Upright rear wall of the beam that carries an aircraft's camera yoke. Datum: the roll axis, y along the beam.
- Two plates, 2 mm thick and 31 mm apart, lie above and below. Slots for tabs 8 mm wide at y = −78, −49, −26, 26 and 78 are cut to suit the wall's thickness.
- Round posts stand at the beam's ends, from y = ±111 outward.
- A 5 mm roll axle (4.98 mm) is held at y = 0 in retaining compound; a hard landing puts 160 N on it.
- Servo: body 40 x 20 mm centred on y = 59.5, screwed on from behind with M3 on 48 x 10 mm. It slides 0.5 mm along y to tighten a belt that pulls with up to 77 N.
- Nuts inside the closed beam can't be reached.
- A trimmer in the beam's front wall, at y = −38 and 5 mm above the axis, is set from behind with a screwdriver through this wall.
- 30 a year.

Without nuts, the servo's screws need thread in the wall itself. That calls for metal, and 3 mm of 6061 gives an M3 screw six turns. The profile is laser-cut flat, then the axle's seat is reamed and the four holes are tapped.

The seat is 5.03 mm, which leaves a thin film for the compound. 160 N over 5 x 3 mm is about 11 MPa.

The wall is 220 mm long and so ends 1 mm short of the posts at each side. Five tabs reach through both plates to their outer faces.

The servo's window is 41.5 x 21 mm, so the body can slide. Five more windows, 22 mm high, lighten the wall and leave strips of 4.5 mm along both edges, where the beam's bending is carried with the plates. The window from y = −52 to −16 also lets the screwdriver through to the trimmer. Round the axle the wall stays whole for 16 mm each way.

The part in build123d (millimetres):

```python
"""Rear web, lying flat: x runs along the beam (the brief's y), y points up, and the roll axis is at x = y = 0.
z = 0 is the front face; the servo's ears lie on the other."""

from build123d import *

PLATE = 2
SERVO_OFFSET = 10
SERVO_HOLES = (48, 10)
SERVO_WINDOW = (41.5, 21)  # a servo slides 0.5 each way on its screws, to set its belt
AXLE_SEAT = 5.03
YOKE_T = PLATE
WEB_H = 31
WEB_TAB = 8
SERVO_WEB_T = 3  # thick enough to be tapped for the servo
REAR_WEB_Y = 110
BEAM_TABS = (-49, -78, -26, 26, 78)
WEB_WINDOW_H = 22
BELT_CENTRES = 49.5


def web(start, end, tabs, windows, servo, tapped=False):
    """A yoke web with its tabs, its windows (from, to) and the window for a servo whose middle lies at servo."""
    with BuildSketch() as s:
        with Locations(((start + end) / 2, 0)):
            Rectangle(end - start, WEB_H)
        with Locations(*[(x, 0) for x in tabs]):
            Rectangle(WEB_TAB, WEB_H + 2 * YOKE_T)
        for a, b in windows:
            with Locations(((a + b) / 2, 0)):
                RectangleRounded(b - a, WEB_WINDOW_H, 1.2, mode=Mode.SUBTRACT)
        with Locations((servo, 0)):
            RectangleRounded(*SERVO_WINDOW, 1, mode=Mode.SUBTRACT)
            with GridLocations(*SERVO_HOLES, 2, 2):
                Circle((3 if tapped else 2.5) / 2, mode=Mode.SUBTRACT)  # M3 where the servo's ears lie
    return s.sketch


ROLL_SERVO_Y = BELT_CENTRES + SERVO_OFFSET

with BuildPart() as p:
    with BuildSketch():
        add(web(-REAR_WEB_Y, REAR_WEB_Y, BEAM_TABS, [(-106, -92), (-86, -58), (-52, -16), (16, 30), (90, 106)], ROLL_SERVO_Y, tapped=True))
        Circle(AXLE_SEAT / 2, mode=Mode.SUBTRACT)
    extrude(amount=SERVO_WEB_T)

result = p.part
```
